Under the tail boom of a 25 kg class unmanned helicopter we need a fin that steadies it in flight and serves as its third foot.

Coordinates: y aft of the mast, z up from the front feet, mm.

- Boom: 55 mm aluminium tube, axis at z 440. The fin is bonded to it.
- Neighbours on the boom: a clamp ends at y 407, an aerial bracket starts at y 740.
- The aerial's lead leaves a 12 mm hole in the boom's top at y 500 and runs aft at z 477. It must be covered back to y 720.
- Ground: a plane through y -343, z 0, rising 2.1° toward the tail. The foot should meet it near y 795.
- Landing: an estimated 840 N upward on the foot.

Grass, gravel and sun. 100 a year, and the tooling must stay cheap. It sits far behind the mast, so keep it light.

A deep, light, closed shape in small numbers suits rotomoulding: the mould is simple and the piece comes out hollow. PA6 is tough enough for gravel. The wall is 4 mm.

The foot lies well aft of the saddle, so landing bends the blade of the fin. At z 375 the load acts about 175 mm behind the section's middle: 840 N x 0.175 m = 147 N m. The section there is 159 mm long and 46 thick, and the stress is about 4.5 MPa, well below PA6's yield. Buckling comes first, though, and the worst place is near z 270, where the section is only 125 mm long and the moment still 840 N x 0.12 m = 101 N m. Halfway from the middle to the trailing edge the flank there carries about 3.2 MPa in compression. Its radius is 220 mm, and a perfect shell of moist PA6 with a modulus of 1,000 MPa buckles at about 0.6 x 1,000 x 4 / 220 = 10.9 MPa. Real shells reach about half of that, 5.5 MPa. Where moulding leaves the wall a fifth thin, it is still 4.0 against 4.4. A 2 mm wall would save about 340 g, but it would carry 6.7 MPa against 2.7 and buckle on landing. At 3 mm it would be 4.4 against 4.1, which is not enough.

The top swells into a saddle that covers the boom from y 447 to 725. Its ends are routed open after moulding so that the boom passes through. It lies on the boom only in a collar at each end, about 20 mm long in front and at most 16 at the rear. Landing presses the rear collar, near y 717, up against the boom with 840 N x 337 mm / 259 mm = 1.1 kN, and pulls the front one, near y 458, down with 0.25 kN. On the rear collar's 1,200 mm² or so of glue that is about 0.9 MPa, which a toughened adhesive holds on roughened PA6.

No tool shapes the inside of a rotomoulded piece, and its wall varies by about a fifth, 0.8 mm at 4 mm. With the usual 0.1 mm for glue, many fins would not go over the boom. So the collars' bore is 58 mm, which leaves 1.5 mm all round, and 0.7 mm where the wall is thickest. The fin is held in a jig and bonded with gap-filling adhesive.

Over the boom the saddle leaves room for the aerial's lead, which leaves through a duct 8 mm wide at the rear. Between 4 mm walls, a duct of 5 mm could close up in moulding. The sole slopes at the ground's 2.1°, so it stands flat.

The model, in CadQuery:

```python
"""Fin."""

import math
import cadquery as cq

GLUE_LINE = 1.5  # gap-filling adhesive, as the wall varies by 0.8
SIDES = (1, -1)  # front end, rear end
LEG_FOOT_Y = (-375, -343)
NOSE_UP = 2.1  # it stands on the rear edges of its feet and on the fin
BOOM_Z = 440
BOOM_D = 55
FIN_WALL = 4
GNSS_Z = (472, 484)
FIN_ROWS = [  # the inner skin: height, leading edge, trailing edge, half thickness, fullness
    (40, 768, 822, 6, 2.2), (200, 663, 761, 11, 2.2), (340, 570, 707, 17, 2.2), (375, 545, 695, 19, 2.3), (397, 521, 699, 22, 2.6), (412, 481, 721, 24, 3.5), (425, 448, 736, 28.5, 5),
    (440, 440, 739, 30.5, 6), (455, 444, 738, 28, 5), (467, 458, 728, 21, 3.6), (476, 489, 699, 15, 2.8), (483, 526, 649, 8, 2.3), (486, 552, 614, 3.5, 2.1)]
FIN_Y, FIN_SADDLE_Z, FIN_DUCT = (447, 725), 400, 8


def blend(rows, at):
    """The row that lies at this value of the first column, on smooth curves through all rows."""
    k = min(max(sum(r[0] <= at for r in rows) - 1, 0), len(rows) - 2)

    def slope(i, c):
        a, b = rows[max(i - 1, 0)], rows[min(i + 1, len(rows) - 1)]
        if a is rows[i] or b is rows[i]:
            return (b[c] - a[c]) / (b[0] - a[0])
        h, g = rows[i][0] - a[0], b[0] - rows[i][0]
        return ((rows[i][c] - a[c]) / h * g + (b[c] - rows[i][c]) / g * h) / (g + h)

    h = rows[k + 1][0] - rows[k][0]
    t = (at - rows[k][0]) / h
    return [(1 + 2 * t) * (1 - t) ** 2 * rows[k][c] + t * (1 - t) ** 2 * h * slope(k, c) + t * t * (3 - 2 * t) * rows[k + 1][c] + t * t * (t - 1) * h * slope(k + 1, c) for c in range(1, len(rows[0]))]


def fin_point(z, angle):
    """The inner skin; the angle runs from the trailing edge over the left side."""
    lead, trail, half, n = blend(FIN_ROWS, z)
    c, s = math.cos(math.radians(angle)), math.sin(math.radians(angle))
    reach, slim = (abs(c) ** n + abs(s) ** n) ** (-1 / n), 0.11 * (1 - math.tanh((z - 370) / 25))
    return cq.Vector(half * reach * s * (1 - slim * reach * c), (lead + trail) / 2 + (trail - lead) / 2 * reach * c, z)


def fin_section(z, lift, level=True):
    """One section, lifted off the inner skin: within its plane, or square to the skin."""
    points = []
    for angle in range(0, 360, 12):
        way = (fin_point(z + 0.5, angle) - fin_point(z - 0.5, angle)).cross(fin_point(z, angle + 2) - fin_point(z, angle - 2)).normalized()
        if level:
            way = cq.Vector(way.x, way.y, 0) * (1 / (1 - way.z**2))
        points.append(fin_point(z, angle) + way * lift)
    return cq.Wire.assembleEdges([cq.Edge.makeSpline(points, periodic=True, parameters=list(range(len(points) + 1)))])


def fin_body(lift):
    """Fin and saddle, with the collars that lie on the boom and the duct for the aerial's lead."""
    foot, top = FIN_ROWS[0][0], FIN_ROWS[-1][0]
    levels = [top - (top - foot) * (0.96 * t**2.4 + 0.04 * t) for t in (1 - k / 35 for k in range(36))]
    sections = [fin_section(z, lift, z == foot) for z in levels[:-1]]
    sections.append(fin_section(top, lift / 20).moved(cq.Location((0, 0, lift))))

    r, front, rear = BOOM_D / 2 + GLUE_LINE + lift, FIN_Y[0] - 10, FIN_Y[1] + 20
    collar = (
        cq.Workplane("XY", origin=(0, 0, BOOM_Z))
        .polyline([(0, front - r / 2), (r, front), (r, rear), (0, rear + r / 2)])
        .close()
        .revolve(360, (0, 0, 0), (0, 1, 0))
    )
    width = FIN_DUCT + 2 * lift
    duct = (
        cq.Workplane("XZ", origin=(0, FIN_Y[1] + 10 + lift, GNSS_Z[0] - 5))
        .slot2D(20 + width, width, 90)
        .extrude(80)
    )
    # the sole lies flat on the ground
    ground = (
        cq.Workplane("XY")
        .box(400, 3000, 200, centered=(True, True, False))
        .translate((0, 0, FIN_WALL - lift - 200))
        .rotate((0, LEG_FOOT_Y[1], 0), (1, LEG_FOOT_Y[1], 0), NOSE_UP)
    )
    return cq.Workplane(obj=cq.Solid.makeLoft(sections)).union(collar).union(duct).cut(ground)


fin = fin_body(FIN_WALL).cut(fin_body(0))
for end, s in zip(FIN_Y, SIDES):
    fin = fin.cut(
        cq.Workplane("XY")
        .box(100, 55, 500 - FIN_SADDLE_Z, centered=(True, True, False))
        .translate((0, end - s * 55 / 2, FIN_SADDLE_Z))
    )

result = fin
```
